- Holds CAT40 tools in a vertical milling spindle and turns them at up to 4,000 rpm with 45 N m. Feed thrust reaches 8.9 kN upward.
- Sizes are in mm, heights above the gauge plane, where the 7:24 taper is 44.45 wide. The holder's drive slots are 16.2 wide.
- Outside: seal bore 72.6 at 6 to 27; back-to-back bearing pairs, bore 60, at 30 to 66 and 296 to 332; nut M60 x 2 up to 348; seal bore 57.6 at 353 to 361.5; encoder ring, bore 57, at 362 to 382; shrunk pulley, bore 55, at 389 to 429.
- Inside: disc springs 40 across, from 176 to 416, pull a 20 drawbar up with 10.7 kN at most. With no tool, its 26.2 cup stops at 117.
- Five 8 mm balls hold the pull stud. With no tool they lie at 90.5; with the drawbar 7 lower, they must spread to 31.
- 400 a year.

Taper, drive lugs and ball bore wear, while the shaft behind them should stay tough. That calls for 16MnCr5, turned and bored from both ends and case hardened. The thread is left soft, so that it doesn't chip. Taper and seats are ground afterwards, and the shaft is balanced for 4,000 rpm.

The springs need a 41 mm bore and the pulley a 55 mm seat, which leaves a 7 mm wall. 45 N m twists it with 45,000 x 27.5 / 621,000 = 2 MPa.

Feed thrust enters the lower bearings at a 70 mm shoulder: 8,900 N on 829 mm2 is 11 MPa. The corner radius of 0.8 mm clears the bearing's chamfer.

Two lugs, 15.9 mm wide and 7.5 mm high, are milled from the solid, so no screws weaken the nose. Their roots are rounded by 1 mm against hardening cracks.

The 26.3 mm bore keeps the balls on the stud. Lower down it widens to 32 mm, where they let go. A step at 117 mm catches the cup.

CAD program (OpenSCAD, mm):

```openscad
// Spindle shaft.

$fn = 192;
eps = 0.01;

STOCK = 5;
GAUGE_D = 44.45;  // CAT40 spindle
TAPER = 7 / 24;
LUG_W = 15.9;
LUG_H = 7.5;
LUG_FROM = 25.5;
LUG_ROOT = 1;
NOSE_D = 72;
SHAFT_D = 60;
SHAFT_L = 430;
SHAFT_THREAD = [334, 352];
ENCODER_SEAT = 57;
PULLEY_SEAT = 55;
SHRINK = 0.04;
SHOULDER_R = 0.8;  // the corner under the nose bearings
JS4_OVER = 0.002;  // the js4 seat of the precision bearings
SPINDLE_BEARING = [60, 95, 18];
LOWER_PAIR = 48;
GRIP_BORE = 26.3;
GRIP_TOP = 117;
BALL_ROOM_D = 32;
BALL_ROOM_Z = [76, 88];
DRAWBAR_D = 20;
STACK_Z = [176, 416];
STACK_BORE = 41;
BELT_Z = 409;
SIDES = [-1, 1];

BEARING_W = SPINDLE_BEARING[2];
PULLEY_HALF = 20;

// A profile of [diameter, z] revolved about z.
module turned(profile) {
    rotate_extrude()
        polygon([for (p = profile) [p[0] / 2, p[1]]]);
}

// A lug's outline with corners of radius r1 at z = from, widening to r2 at z = to.
module lug_layer(from, to, r1, r2) {
    hull()
        for (x = [LUG_FROM + LUG_ROOT, NOSE_D / 2 + STOCK - LUG_ROOT], s = SIDES)
            translate([x, s * (LUG_W / 2 - LUG_ROOT), from])
                cylinder(h = to - from, r1 = r1, r2 = r2);
}

module lug() {
    lug_layer(-LUG_H, eps, LUG_ROOT, LUG_ROOT);

    // the root flares into the nose, one cone per step of the arc
    step = 90 / 16;
    for (i = [0 : 15]) {
        a = i * step;
        b = a + step;
        z = LUG_ROOT * (sin(a) - 1);
        r = LUG_ROOT * (2 - cos(a));
        slope = (cos(a) - cos(b)) / (sin(b) - sin(a));
        lug_layer(z - eps, eps, r - slope * eps, r + slope * (eps - z));
    }
}

// They are hardened with the nose, so their roots are rounded.
module drive_lugs() {
    intersection() {
        union() {
            lug();
            mirror([1, 0, 0]) lug();
        }
        translate([0, 0, -LUG_H - 1])
            cylinder(h = LUG_H + 1 + LUG_ROOT, d = NOSE_D);
    }
}

shoulder = LOWER_PAIR - BEARING_W;
relief = SHAFT_THREAD[0];
nut = SHAFT_THREAD[1];
socket = (GAUGE_D - GRIP_BORE) / TAPER;
pulley = BELT_Z - PULLEY_HALF;
journal = SHAFT_D + JS4_OVER;
low = BALL_ROOM_Z[0];
high = BALL_ROOM_Z[1];
thread_chamfer = 1.4;
end_chamfer = 1;

module shaft() {
    turned([
        [GAUGE_D, 0],
        [NOSE_D, 0],
        [NOSE_D, shoulder - 1],
        [NOSE_D - 2, shoulder],
        // fillet under the nose bearings
        for (a = [270 : -5 : 180])
            [journal + 2 * SHOULDER_R * (1 + cos(a)), shoulder + SHOULDER_R * (1 + sin(a))],
        [journal, relief - 4],
        [SHAFT_D - 3, relief - 4],
        [SHAFT_D - 3, relief],
        [SHAFT_D, relief],
        [SHAFT_D, nut - thread_chamfer],
        [SHAFT_D - 2 * thread_chamfer, nut],
        [ENCODER_SEAT - 0.03, nut],
        [ENCODER_SEAT - 0.03, pulley],
        [PULLEY_SEAT + SHRINK, pulley],
        [PULLEY_SEAT + SHRINK, SHAFT_L - end_chamfer],
        [PULLEY_SEAT + SHRINK - 2 * end_chamfer, SHAFT_L],
        [STACK_BORE + 2 * end_chamfer, SHAFT_L],
        [STACK_BORE, SHAFT_L - end_chamfer],
        [STACK_BORE, STACK_Z[0]],
        [DRAWBAR_D + 0.2, STACK_Z[0]],
        [DRAWBAR_D + 0.2, GRIP_TOP],
        [GRIP_BORE, GRIP_TOP],
        // the balls escape into the wider room
        [GRIP_BORE, high],
        [BALL_ROOM_D, high - 2.5],
        [BALL_ROOM_D, low + 2],
        [GRIP_BORE, low],
        [GRIP_BORE, socket]
    ]);
    drive_lugs();
}

shaft();
```
